- One sheet of the iron core in a linear motor; the sheets together make a stack 32 mm thick.
- Magnets below have a pole pitch of 13.5 mm and give about 0.89 T peak at the core's face.
- Nine ready-wound coils at 12 mm pitch are pushed on from the magnet side. Coil and former need 3.3 mm on each side of the iron and 29 mm of height.
- The core's back sits in a housing recess 119.4 mm long and 6.5 mm deep.
- Three 3 mm pins cross the stack at 0 and ±36 mm, 4 mm above the recess's mouth, and carry up to 900 N of magnetic pull with the resin round the core.
- The force ripple from the core's two ends should cancel.
- 32,000 sheets a year.

At 32,000 sheets a compound die pays: it pierces and blanks each one in a single stroke, so holes and teeth always agree. The strip is 0.5 mm M400-50A with a bonding varnish, and 64 sheets make the stack.

Teeth 5 mm wide leave room for the coils at 12 mm pitch. The magnets alone bring them to 0.89 × 8.6 × sin 80° / 5 = 1.5 T, so they work hard and saturate towards peak force. They are 29.5 mm long and have no widened tips, because the coils must slide on.

The yoke is 6.5 mm high and fills the recess. Beside a pin hole 3.5 mm remains, which carries half a tooth's flux at 1.1 T.

Two extra end teeth, 4 mm wide and 24.5 mm long, stand 114.75 mm apart. That is 8.5 pole pitches, so the pulls at the two ends oppose each other. All corners have a 0.25 mm radius.

The part in CadQuery (millimetres):

```python
"""Lamination."""

import cadquery as cq

POLE_PITCH = 13.5
TEETH, TOOTH_W, TOOTH_H, YOKE_H, ROOT_R = 9, 5, 29.5, 6.5, 0.25
TOOTH_PITCH = POLE_PITCH * 8 / TEETH
TOOTH_X = [(i - (TEETH - 1) / 2) * TOOTH_PITCH for i in range(TEETH)]
END_TOOTH_X, END_TOOTH_W, END_TOOTH_H = 17 * POLE_PITCH / 4, 4, 24.5  # 17 half poles apart against cogging
CORE_L = 2 * END_TOOTH_X + END_TOOTH_W
SHEET_T = 0.5
PIN_D = 3
PIN_X = (-36, 0, 36)
PIN_Z = 4


def lamination_outline():
    """The teeth's roots lie on y = 0 and their tips point to -y."""
    teeth = [(-END_TOOTH_X, END_TOOTH_W, END_TOOTH_H), *[(x, TOOTH_W, TOOTH_H) for x in TOOTH_X], (END_TOOTH_X, END_TOOTH_W, END_TOOTH_H)]
    comb = [p for x, w, h in teeth for p in ((x - w / 2, 0), (x - w / 2, -h), (x + w / 2, -h), (x + w / 2, 0))]
    return [(-CORE_L / 2, YOKE_H), *comb[1:-1], (CORE_L / 2, YOKE_H)]


result = (
    cq.Workplane("XY")
    .polyline(lamination_outline())
    .close()
    .extrude(SHEET_T)
    .edges("|Z")
    .fillet(ROOT_R)
    .faces(">Z")
    .workplane(origin=(0, 0, SHEET_T))
    .pushPoints([(x, PIN_Z) for x in PIN_X])
    .hole(PIN_D)
)
```
